- Ties the two sides of a car's rear subframe together. Two are needed per car, 1,000 a year.
- Datum: y from the car's centre, z from the road.
- Side members: 60 x 60 mm hollow section, 3 mm walls, centred at y = ±255 and z = 222. Their facing walls are at y = ±225.
- The suspension arms pivot at y = ±330, z = 222. One cross member stands in line with the front pair of pivots, the other with the rear pair.
- On a 3 g bump each pivot pushes down with 6.4 kN, 75 mm outboard of its side member's centre.
- In hard cornering allow 8 kN along the cross member.
- Under the car: spray, salt and stones.

Each pivot hangs outside its side member, so a bump tries to twist that member by 6.4 × 0.075 = 0.48 kN m. A cross member directly behind the pivot turns this twist into plain bending and carries cornering force straight across.

I use the side members' own section, S355 at 60 x 60 x 3 mm. Its upright walls then meet the neighbour's flat face, and its top and bottom meet the rounded edges, where the weld fills a small groove. Stores keep one bar size. Bending gives 0.48e6/11,700 = 41 MPa, and cornering adds 8,000/661 = 12 MPa. A lighter wall would carry the load, but 3 mm leaves something for stones and rust.

The piece is sawn square to 450 mm, the distance between the facing walls. It has no holes, so water can enter only through a faulty weld. It is painted with the finished subframe.

CAD program (FreeCAD, mm):

```python
"""Rear cross member. Here z runs along it from its left end, which lies at the car's y = -225, and x points up."""

import FreeCAD as App
import Part
from FreeCAD import Vector


def rounded_bar(w, h, r, length):
    bar = Part.makeBox(w, h, length, Vector(-w / 2, -h / 2, 0))
    corners = [e for e in bar.Edges if e.BoundBox.ZLength > length / 2]
    return bar.makeFillet(r, corners)


ARM_PIVOT_Y = (-415, -330)
MEMBER, MEMBER_WALL = 60, 3
MEMBER_Y = [y + 45 + MEMBER / 2 for y in ARM_PIVOT_Y]
w = MEMBER
h = MEMBER
wall = MEMBER_WALL
length = -2 * MEMBER_Y[1] - MEMBER

tube = rounded_bar(w, h, 2 * wall, length).cut(
    rounded_bar(w - 2 * wall, h - 2 * wall, wall, length)
)

result = tube
Part.show(result)
```
